A robot's lifting shaft needs a solid shoulder near each end, so that it runs against a urethane buffer instead of leaving its nuts.

What the shoulder has to fit:
- The shaft is 20 mm across, hardened, and can't be drilled. The shoulder must be removable and go on from the end.
- 12.5 mm of shaft length is free for it.
- It sinks into a 43 mm bore without touching, with everything that fastens it.
- The buffer it strikes is a ring, 20.4 mm bore and 38 mm outside.
- Drive and weight together push with 460 N.
- At the top end a circlip, 27 mm across and 1.2 mm thick, sits in a shaft groove as a second safeguard. It must fit within the same 12.5 mm. The same piece should serve at both ends.

Make 2,000 a year, for dusty indoor use.

A shaft that can't be drilled calls for a clamp. The collar is turned from C45, 40 mm across and 12 mm high with a 20 mm bore, so it clears the 43 mm bore by 1.5 mm all round and covers nearly all of the buffer's face.

A 1.5 mm slit on one side is closed by one M4 screw, 14.5 mm from the axis. At 4 kN the screw presses each half on the shaft with at least 4 kN; with a friction of 0.1 that holds 0.8 kN against 460 N. The screw's head sits in a notch 5 mm from the slit's middle, so it stays inside the 40 mm circle. The thread on the other side reaches 8.2 mm from the slit's middle.

One face has a recess, 29 mm across and 1.5 mm deep, in which the circlip lies below the surface. At the lower end the recess stays empty. Cross hole, thread and slit are cut in one set-up, and the part is blackened.

CAD program (build123d, mm):

```python
"""Collar."""

import math
from build123d import *

LEAD_IN = 0.5
PITCH = {3: 0.5, 4: 0.7, 5: 0.8, 6: 1, 8: 1.25}
CLEAR = {3: 3.4, 4: 4.5, 5: 5.5, 6: 6.6, 8: 9}
THREAD = {"plate": 7, "panel": 9.5, "flange": 13, "tie plate": 8.5, "motor": 10, "shoulder ring": 9.5, "elbow ring": 11, "post": 12.5, "roll plate": 9, "deck": 11.5,
          "guard": 9.5, "spline ring": 12, "screw ring": 7.2, "post top": 10.5, "collar": 8.2, "countershaft": 10, "grease": 12, "earth": 11, "stop": 12}
QUILL_D = 20
COLLAR_D = 40
COLLAR_H = 12
COLLAR_SLIT = 1.5
COLLAR_SCREW_X = 14.5
COLLAR_SEAT = 5
COLLAR_CAP_BORE = 7.5
CLIP_RECESS = (29, 1.5)


def section(*corners):
    """Half of a turned section, from (radius, height) corners."""
    return Face(Wire.make_polygon([(r, 0, z) for r, z in corners]))


def ring_section(bore, outside, z0, z1, edge=0):
    a, b = bore / 2, outside / 2
    if not edge:
        return section((a, z0), (b, z0), (b, z1), (a, z1))
    inner = [(a + edge, z1), (a, z1 - edge), (a, z0 + edge), (a + edge, z0)] if bore else [(0, z1), (0, z0)]
    return section((b - edge, z0), (b, z0 + edge), (b, z1 - edge), (b - edge, z1), *inner)


def sink(tool, places, z, way, plane=Plane.XY):
    """Takes the tool away at each place on the level z; way is -1 down into the plane, 1 up."""
    turn = Rot(180, 0, 0) if way > 0 else Location()
    add([tool.moved(plane.location * Pos(x, y, z) * turn) for x, y in places], mode=Mode.SUBTRACT)


def bore(places, d, z0, z1, lead=0, plane=Plane.XY):
    """Plain holes from z0 to z1, with a lead-in at z0."""
    r, depth = d / 2, abs(z1 - z0)
    mouth = [(r + lead, 0), (r, -lead)] if lead else [(r, 0)]
    sink(Solid.revolve(section((0, 0), *mouth, (r, -depth), (0, -depth)), 360, Axis.Z), places, z0, z1 - z0, plane)


def tap_drill_depth(m, depth, pitch=None):
    return depth + 3 * (pitch or PITCH[m])


def tapped(places, m, z, depth, way=-1, plane=Plane.XY, pitch=None):
    """Tapped holes with their drilled run-out."""
    core, drilled = (m - (pitch or PITCH[m])) / 2, tap_drill_depth(m, depth, pitch)
    shape = section((0, 0), (m / 2, 0), (m / 2, -depth), (core, -depth), (core, -drilled), (0, -drilled - core * math.tan(math.radians(20))))
    sink(Solid.revolve(shape, 360, Axis.Z), places, z, way, plane)


def collar_notch():
    """The seat of the clamp screw's head, open to the outside."""
    with BuildSketch(Plane.XZ.offset(COLLAR_SEAT), mode=Mode.PRIVATE) as notch:
        with Locations((COLLAR_SCREW_X + 5, COLLAR_H / 2)):
            SlotCenterToCenter(10, COLLAR_CAP_BORE)
    return notch.sketch


across, screw = Plane.XZ, [(COLLAR_SCREW_X, COLLAR_H / 2)]
with BuildPart() as collar:
    revolve(ring_section(QUILL_D, COLLAR_D, 0, COLLAR_H, LEAD_IN), Axis.Z)
    bore([(0, 0)], CLIP_RECESS[0], COLLAR_H, COLLAR_H - CLIP_RECESS[1])
    Box(COLLAR_D, COLLAR_SLIT, COLLAR_H, align=(Align.MIN, Align.CENTER, Align.MIN), mode=Mode.SUBTRACT)
    tapped(screw, 4, 0, THREAD["collar"], plane=across)
    bore(screw, CLEAR[4], 0, COLLAR_D / 2, plane=across)
    extrude(collar_notch(), amount=COLLAR_D / 2, mode=Mode.SUBTRACT)

result = collar.part
```
